- A swinging stop that ends the turn of a robot's base in both directions and still allows a full turn.
- Datum: the axis of a fixed upright pin, 34.9 mm in diameter.
- A turning lug, 36 mm wide, pushes the pawl to either side. At 23.7° it meets a soft metal block, 35 mm wide, centred 96 mm from the pin.
- In a crash the lug first bears 100 mm from the pin and slides out to 134 mm while the block gives. Force at the lug: up to 275 kN.
- Room: 153 mm radius round the pin; 40.3 mm of height at the pin, under its head.
- It is renewed after a crash, and otherwise only swings.
- 300 a year; open to dust and oil mist.

The lug must not slip off the end, so the nose is 150 mm long: 16 mm more than the lug's last position, and still inside the 153 mm room.

At that moment the lug pushes 38 mm beyond the block's middle. With a nose 32 mm wide and 40 mm thick, fully plastic bending gives 275,000 × 38 / (40 × 32² / 4) = 1,020 MPa. Structural steel would fold. Wear steel of 450 HB yields at roughly 1,200 MPa, which is enough for a part that serves one crash.

I plasma-cut the outline from 45 mm plate and mill it to 40 mm, since rolled plate can be too thick for the 40.3 mm under the pin's head. Then I drill and ream the bore to 35 mm, so that it swings freely with 0.1 mm of play. The hub is 58 mm across, which leaves 11.5 mm round the bore. It runs into the nose with 30 mm fillets. The shape is the same on both sides, because it stops both ways. Paint keeps the rust off.

CAD program (FreeCAD, mm):

```python
"""Stop pawl."""

import math

import FreeCAD as App
import Part
from FreeCAD import Vector


PAWL_HUB_D = 58
PAWL_NOSE = (150, 32)
PAWL_T = 40
PAWL_BORE = 35
NOSE_R = 2
BLEND_R = 30


def flip(p):
    """The point on the other side of the pawl's centre line."""
    return Vector(p.x, -p.y, p.z)


def make_stop_pawl():
    length, half = PAWL_NOSE[0], PAWL_NOSE[1] / 2
    hub_r = PAWL_HUB_D / 2

    # blend between the hub and the flat side of the nose
    y = half + BLEND_R
    x = math.sqrt((hub_r + BLEND_R) ** 2 - y ** 2)
    centre = Vector(x, y, 0)
    on_hub = centre * (hub_r / (hub_r + BLEND_R))
    on_side = Vector(x, half, 0)
    towards = (on_hub - centre) + (on_side - centre)
    blend_mid = centre + towards * (BLEND_R / towards.Length)

    # rounded corner at the end of the nose
    corner_start = Vector(length - NOSE_R, half, 0)
    corner_end = Vector(length, half - NOSE_R, 0)
    k = NOSE_R * (1 - math.sqrt(0.5))
    corner_mid = Vector(length - k, half - k, 0)

    edges = [
        Part.Arc(on_hub, blend_mid, on_side).toShape(),
        Part.LineSegment(on_side, corner_start).toShape(),
        Part.Arc(corner_start, corner_mid, corner_end).toShape(),
        Part.LineSegment(corner_end, flip(corner_end)).toShape(),
        Part.Arc(flip(corner_end), flip(corner_mid), flip(corner_start)).toShape(),
        Part.LineSegment(flip(corner_start), flip(on_side)).toShape(),
        Part.Arc(flip(on_side), flip(blend_mid), flip(on_hub)).toShape(),
        Part.Arc(flip(on_hub), Vector(-hub_r, 0, 0), on_hub).toShape(),
    ]
    pawl = Part.Face(Part.Wire(edges)).extrude(Vector(0, 0, PAWL_T))
    return pawl.cut(Part.makeCylinder(PAWL_BORE / 2, PAWL_T))


result = make_stop_pawl()
Part.show(result)
```
